A robot's rolling forearm holds two wrist motors and hands the load to the roll bearing. Datum: roll axis along x, zero at the bearing's ring; y left, z up.

Rear: bearing ring of 55 bore, eight M5 on 65. A cable pipe of 48 enters the middle. A seal sleeve of 92 bore, 17 long, is shrunk on from x = 1.

Front, x = 258: wrist flange. M6 threads at (y, z) = (4, 65), (4, -56), (28, 5); M6 screws from behind at (-108, 57), (-108, -48); 5 mm dowels at (24, 48), (24, -38).

The motors, 60 square and 110 long, hang behind that face at y = -54, z = 36 and -25. Their plugs are reached by hand from the left, round x = 182, under a lid on four M4, 96 x 92.

On top, a hose hood sits at (205, 4, 81), on two M5 54 apart along x. The tool's lines rise into it from the forearm through a hole of 34.

Bending at the bearing stays under 610 N m. 20 a year.

The part has to be a hollow body that grows from a round neck to a wide, off-centre mouth for the motors. I cast it in A356 in sand, round one core, with 6 mm walls. Welded sheet would distort at the seats.

The neck carries the bending. Its rear face is 79 across with a 48 bore, so W = π (79⁴ - 48⁴) / (32 x 79) = 41,800 mm³. The eight M5 holes bring that down to 39,700, and the stress there is 15.4 MPa. It is weakest at the shoulder in front of the sleeve, where the load steps out from a radius of 46 to the shell. It pulls there with 610,000 / (π x 46²) = 92 N/mm. With a hollow from x = 27, the shoulder would be 9 thick, the shell's radius 58 and the lever 12: that gives 6 x 92 x 12 / 9² = 82 MPa, or half of that if the shell holds it stiffly. A356 in T6 yields at about 165 MPa, but in fatigue it bears only about 60. So the hollow starts only at x = 33: the shoulder is 15 thick, the shell's radius there is 60 and the lever 14, so it sees at most 6 x 92 x 14 / 15² = 34 MPa. A 55 mm spigot, 4 long, centres the bearing ring. The sleeve's seat is machined 0.08 oversize for the shrink fit.

At the front the body is about 164 wide and 149 high, set to the right, where the motors are. The core leaves an opening 80 wide and 126 high, so both go in, one above the other.

The hand hole on the left is 82 x 80 in a flat, raised pad, which gives the lid a sealing face and the M4 threads some depth. The two screws from behind get counterbores reached past the outside of the body.

CAD program (CadQuery, mm):

```python
"""Forearm. Here x = 0 is the wrist's centre, 540 in front of the bearing's ring: add 540 to x for the brief's datum."""

import math
import cadquery as cq

FOREARM_L = 640
STOCK, DRAFT = 3, 1.2  # machining stock and draft of the castings
FIT = 0.03
GAUGE_D, GAUGE_DEEP = 4, 4  # each axis has a reamed hole in both its links; a gauge with two pins drops into them at zero
WEDGE_TILT = 38
ROLL_FACE_X = 100
HOSE_BORE = 48  # of the forearm's rear end, for the cable pipe
TRACK_BORE = 92
TRACK_L = 17
TRACK_PRESS = 0.08
FOREARM_END = -282
LINK_WALL = 6
FOREARM_ROWS = [(-521, -60, 60, -60, 60, 2, 0), (-485, -73, 63, -66, 67, 2.4, 0), (-435, -100, 60, -69, 75, 3.6, 0),
                (-380, -116, 50, -70, 78, 4.6, 0), (-320, -122, 43, -70, 79, 5, 0), (FOREARM_END + STOCK + 2, -122, 42, -70, 79, 5, 0)]
WRIST_SCREWS, WRIST_DOWELS = ((4, 65), (4, -56), (28, 5)), ((24, 48), (24, -38))
BACK_WRIST_SCREWS = ((-108, 57), (-108, -48))  # these go in from behind
HOLDER_AT = (-335, 4, 81)
HATCH_AT, HATCH_TILT, HATCH, HATCH_WINDOW, HATCH_LAND = (-358, 53, 6), 6, (108, 104, 2), (82, 80, 8), 12  # the cover over the wrist motors' plugs
HEAD_DISC = 100
ROLLER_BORE = 55
ROLLER_INNER = 65
PITCH = {5: 0.8, 6: 1}
CLEAR = {6: 6.6}


def turned(places, wall):
    """A round cutter at each of the places; wall is its half section, (radius, z) from the top down to the axis."""
    tool = cq.Workplane("XZ").polyline([(0, wall[0][1]), *wall]).close().revolve(360, (0, 0, 0), (0, 1, 0)).val()
    return places.eachpoint(lambda loc: tool.moved(loc), True)


def tapped(places, d, depth):
    core, end = (d - PITCH[d]) / 2, depth + 3 * PITCH[d]  # the tap drill goes three pitches deeper
    return turned(places, [(d / 2, 0), (d / 2, -depth), (core, -depth), (core, -end), (0, -end - 0.36 * core)])


def section(x, y0, y1, z0, z1, n, mid, slope):
    """The outline across X at x: y0 to y1 wide at height mid, z0 to z1 high. n: 2 an ellipse, 6 nearly square. Both halves lean in from mid by slope."""
    y, half, edges = (y0 + y1) / 2, (y1 - y0) / 2, []
    for high in (z1 - mid, z0 - mid):
        lean = min(slope * abs(high), 0.6 * half)
        turns = [k * math.pi / 400 for k in range(401)]
        rise = [abs(math.sin(t)) ** (2 / n) if 0 < k < 400 else 0 for k, t in enumerate(turns)]
        fine = [cq.Vector(x, y + (half - lean * r) * math.copysign(abs(math.cos(t)) ** (2 / n), math.cos(t)), mid + high * r)
                for t, r in zip(turns, rise)]
        run = [0]
        for a, b in zip(fine, fine[1:]):
            run.append(run[-1] + (b - a).Length)
        points = [fine[0]]
        for k in range(1, 12):
            s = run[-1] * k / 12
            i = sum(length <= s for length in run) - 1
            points.append(fine[i] + (fine[i + 1] - fine[i]) * ((s - run[i]) / (run[i + 1] - run[i])))
        points.append(fine[-1])
        ways = [cq.Vector(0, -lean, way * high).normalized() * (run[-1] / 12) for way in (1, -1)]
        edges.append(cq.Edge.makeSpline(points, tangents=ways, parameters=list(range(13)), scale=False))
    return cq.Wire.assembleEdges(edges)


def even(rows):
    """Rows at even steps, on curves that pass through the given ones and never overshoot them."""
    steps = [math.hypot(b[0] - a[0], max(abs(v - u) for u, v in zip(a[1:5], b[1:5]))) for a, b in zip(rows, rows[1:])]
    rates = [[(v - u) / h for u, v in zip(a, b)] for a, b, h in zip(rows, rows[1:], steps)]
    slopes = [rates[0], *([2 * p * q / (p + q) if p * q > 0 else 0 for p, q in zip(a, b)] for a, b in zip(rates, rates[1:])), rates[-1]]
    out, count = [], min(max(round(sum(steps) / 15), 14), 40)
    for i in range(count):
        s, k = i * sum(steps) / (count - 1), 0
        while k < len(steps) - 1 and s > steps[k]:
            s, k = s - steps[k], k + 1
        t, h = s / steps[k], steps[k]
        out.append([(1 + 2 * t) * (1 - t) ** 2 * a + t * (1 - t) ** 2 * h * p + t * t * (3 - 2 * t) * b + t * t * (t - 1) * h * q
                    for a, b, p, q in zip(rows[k], rows[k + 1], slopes[k], slopes[k + 1])])
    return out


def neighbours(rows):
    return [(rows[max(k - 1, 0)], rows[min(k + 1, len(rows) - 1)]) for k in range(len(rows))]


def body(rows, wall=0.0):
    """A smooth solid along X through rows (x, y0, y1, z0, z1, n, mid); with wall, the room inside it."""
    if wall:
        rows = [(r[0], *(r[i] + wall * math.hypot(1, (b[i] - a[i]) / (b[0] - a[0])) * (1 if i % 2 else -1) for i in range(1, 5)), *r[5:])
                for r, (a, b) in zip(rows, neighbours(rows))]
    rows = even(rows)
    steep = [min(math.hypot(1, max(abs(b[1] - a[1]), abs(b[2] - a[2])) / (b[0] - a[0])), 4) for a, b in neighbours(rows)]
    loft = cq.Solid.makeLoft([section(*r, math.tan(math.radians(1.5)) * s) for r, s in zip(rows, steep)])
    return cq.Workplane(obj=loft)


ROLLER_R = 42.5
FOREARM_BACK = cq.Plane(origin=(ROLL_FACE_X - FOREARM_L, 0, 0), xDir=(0, 1, 0), normal=(-1, 0, 0))
FOREARM_FRONT = cq.Plane(origin=(FOREARM_END, 0, 0), xDir=(0, 1, 0), normal=(1, 0, 0))  # x to the left, y up
FOREARM_TIES = [(8, -11), (8, 11)]  # with the two screws from behind, they hold it on the mill's table
TILT_COS, TILT_SIN = math.cos(math.radians(HATCH_TILT)), math.sin(math.radians(HATCH_TILT))
HATCH_FACE = cq.Plane(origin=HATCH_AT, xDir=(TILT_COS, -TILT_SIN, 0), normal=(TILT_SIN, TILT_COS, 0))
HATCH_PLAN = cq.Plane(origin=(HATCH_AT[0], HATCH_AT[1], 0), xDir=(TILT_COS, -TILT_SIN, 0), normal=(0, 0, 1))


def hatch_boss(long, high, corner, inward, outward):
    """The pad under the hatch, or the core's print in it, with draft both ways from the parting."""
    reach = 2 * max(inward, outward)
    outline = cq.Sketch().rect(long + 4, high).vertices().fillet(2 * corner)
    return (
        cq.Workplane(HATCH_PLAN)
        .center(0, (outward - inward) / 2)
        .rect(long + 2, inward + outward)
        .extrude(high, taper=DRAFT)
        .mirror("XY", union=True)
        .intersect(cq.Workplane(HATCH_FACE).workplane(offset=-reach).placeSketch(outline).extrude(2 * reach))
    )


def forearm_outside():
    # the rear end has draft both ways from the parting
    rear, lean = FOREARM_ROWS[0][0] + 0.2, 100 * math.tan(math.radians(DRAFT))
    between = (
        cq.Workplane("XZ")
        .workplane(offset=-200)
        .polyline([(rear, 0), (rear + lean, 100), (FOREARM_END, 100), (FOREARM_END, -100), (rear + lean, -100)])
        .close()
        .extrude(400)
    )
    # the seats of the track and the roller bearing
    sleeve = (
        cq.Workplane(FOREARM_BACK)
        .workplane(offset=-22)
        .circle(HEAD_DISC / 2 + STOCK)
        .extrude(22 - TRACK_L - 1)
        .faces("<X").workplane()
        .circle((TRACK_BORE + TRACK_PRESS) / 2)
        .extrude(TRACK_L)
        .faces("<X").workplane()
        .circle(ROLLER_R - 3)
        .extrude(1)
        .faces("<X").workplane()
        .circle((ROLLER_BORE - FIT) / 2)
        .extrude(4)
    )
    holder = cq.Workplane(origin=(HOLDER_AT[0], HOLDER_AT[1], 40)).slot2D(82, 46).extrude(HOLDER_AT[2] - 40, taper=2)
    return (
        body(FOREARM_ROWS)
        .intersect(between)
        .union(sleeve)
        .union(holder)
        .union(hatch_boss(HATCH[0], HATCH[1], HATCH_LAND / 2, 30, STOCK + 1))
    )


def forearm_core():
    start, end = FOREARM_ROWS[0][0] + 14, FOREARM_END - 21  # leaves the shoulder in front of the sleeve 15 thick
    room = cq.Workplane("YZ").workplane(offset=start).rect(400, 400).extrude(end - start)
    screw_bosses = cq.Workplane(FOREARM_FRONT).pushPoints(BACK_WRIST_SCREWS).circle(18).extrude(-170)
    # the motors go in here
    motors = (
        cq.Workplane(FOREARM_FRONT)
        .workplane(offset=-40)
        .center(-50, 5)
        .rect(80, 126)
        .extrude(80)
        .edges("|X")
        .fillet(6)
    )
    hose = cq.Workplane(FOREARM_BACK).workplane(offset=-35).circle(HOSE_BORE / 2 - STOCK).extrude(75)
    return (
        body(FOREARM_ROWS, LINK_WALL)
        .intersect(room)
        .cut(screw_bosses)
        .union(motors)
        .union(hose)
        .union(hatch_boss(*HATCH_WINDOW, 40, 30))  # a hand goes in here, to plug them in
    )


forearm = forearm_outside().cut(forearm_core())

# the wrist's face
forearm = (
    forearm
    .cut(tapped(cq.Workplane(FOREARM_FRONT).pushPoints(WRIST_SCREWS), 6, 14))
    .cut(cq.Workplane(FOREARM_FRONT).pushPoints(WRIST_DOWELS).circle(5.02 / 2).extrude(-8))
    .cut(cq.Workplane(FOREARM_FRONT).pushPoints(BACK_WRIST_SCREWS).circle(CLEAR[6] / 2).extrude(-16))
    .cut(cq.Workplane(FOREARM_FRONT).workplane(offset=-16).pushPoints(BACK_WRIST_SCREWS).circle(12.5).extrude(-145))
    .cut(cq.Workplane(FOREARM_FRONT).pushPoints(FOREARM_TIES).circle(CLEAR[6] / 2).extrude(-21))
)

# the rear end: the pipe's seat with its lead-in, and the screws of the bearing's ring
r = HOSE_BORE / 2
pipe_seat = cq.Workplane(FOREARM_BACK).workplane(offset=4).pushPoints([(0, 0)])
ring_screws = cq.Workplane(FOREARM_BACK).polarArray(ROLLER_INNER / 2, WEDGE_TILT, 360, 8)
forearm = (
    forearm
    .cut(turned(pipe_seat, [(r + 0.5, 0), (r, -0.5), (r, -30), (0, -30)]))
    .cut(tapped(ring_screws, 5, 12))
)

# the hatch's face and screws
forearm = (
    forearm
    .cut(cq.Workplane(HATCH_FACE).circle(75).extrude(STOCK + 1))
    .cut(cq.Workplane(HATCH_FACE).rarray(HATCH[0] - HATCH_LAND, HATCH[1] - HATCH_LAND, 2, 2).circle(2).extrude(-16))
)

# the gauge's hole, and the holder's hole and screws
gauge = cq.Workplane(origin=(FOREARM_ROWS[0][0] + 5, 0, FOREARM_ROWS[0][4] + 0.8)).pushPoints([(0, 0)])
forearm = (
    forearm
    .cut(turned(gauge, [(GAUGE_D / 2, 2), (GAUGE_D / 2, -GAUGE_DEEP), (0, -GAUGE_DEEP - 0.3 * GAUGE_D)]))
    .cut(cq.Workplane(origin=HOLDER_AT).circle(17).extrude(-22))
    .cut(cq.Workplane(origin=HOLDER_AT).pushPoints([(-27, 0), (27, 0)]).circle(2.5).extrude(-14))
)

result = forearm
```
